A robot arm's pedestal and its controller need a common floor in a narrow cabinet, 60 a year. Measured from the cabinet's centreline (x) and the front of its base frame (y), the floor lies on three flat aluminium profiles at y 0 to 180, 510 to 690 and 855 to 1,035, which have 8 mm slots for M6 nuts every 30 mm, the first 15 mm from each edge; cabinet posts leave 290 mm between them, and y 110 to 1,035 is free, behind four leads that come up through the first profile. Four 50 mm square posts with M8 threads in their ends stand on it at x ±115, y 666 and 946, and pass down an 840 Nm overturning moment in any direction, while four pillars with M6 studs 10 mm long, at x ±130, y 170 and 440, carry an 18 kg controller; weight down here helps the machine to stand.

The overturning moment pulls hardest on one post when it acts diagonally: 840 / 2 x √(1 / 0.23² + 1 / 0.28²) = 2.4 kN. The posts stand over the profiles, so pressure goes straight down and only the pull bends the plate. I put two M6 screws within 53 mm of each post. Half the pull at that lever is 63 Nm, about 47 MPa in a strip 50 mm wide and 12.7 mm thick.

Steel S235 suits this, since its 24 kg sit where weight is wanted. The blank is 284 x 860 mm, laser-cut, with 3 mm to spare at each side. The posts' M8 screws enter from below and are countersunk, because the plate must lie flat on the profiles. The pillars screw into M6 threads right through the plate, which is thicker than their studs are long. Two more M6 screws hold the front end to the first profile. Holes are drilled in a jig, and the plate is powder-coated.

The part in CadQuery (millimetres):

```python
"""Floor plate."""

import cadquery as cq

CLEAR = {6: 6.6, 8: 9.0}
SUNK = 0.3  # a countersunk head lies so far under its face
FLOOR = 12.7
Y_ARM = 806
PEDESTAL = [(x, y) for x in (-115, 115) for y in (-140, 140)]  # about the arm's axis
FLOOR_Y = (130, 990)
FLOOR_W = 284
FLOOR_SCREWS = [(side * x, y) for side in (-1, 1) for x, y in ((70, 165), (115, 615), (65, 675), (115, 900), (65, 930))]  # two beside each post of the pedestal
PILLARS = [(x, y) for x in (-130, 130) for y in (170, 440)]

result = (
    cq.Workplane("XY", origin=(0, sum(FLOOR_Y) / 2, 0))
    .box(FLOOR_W, FLOOR_Y[1] - FLOOR_Y[0], FLOOR, centered=(True, True, False))
    .edges("|Z")
    .fillet(8)
    # frame
    .faces(">Z")
    .workplane(origin=(0, 0, 0))
    .pushPoints(FLOOR_SCREWS)
    .hole(CLEAR[6])
    # pillars, M6 thread
    .faces(">Z")
    .workplane(origin=(0, 0, 0))
    .pushPoints(PILLARS)
    .hole(6)
    # pedestal, countersunk from below
    .faces("<Z")
    .workplane(origin=(0, Y_ARM, 0))
    .pushPoints(PEDESTAL)
    .cskHole(CLEAR[8], 2.24 * 8 + 2 * SUNK, 90)
)
```
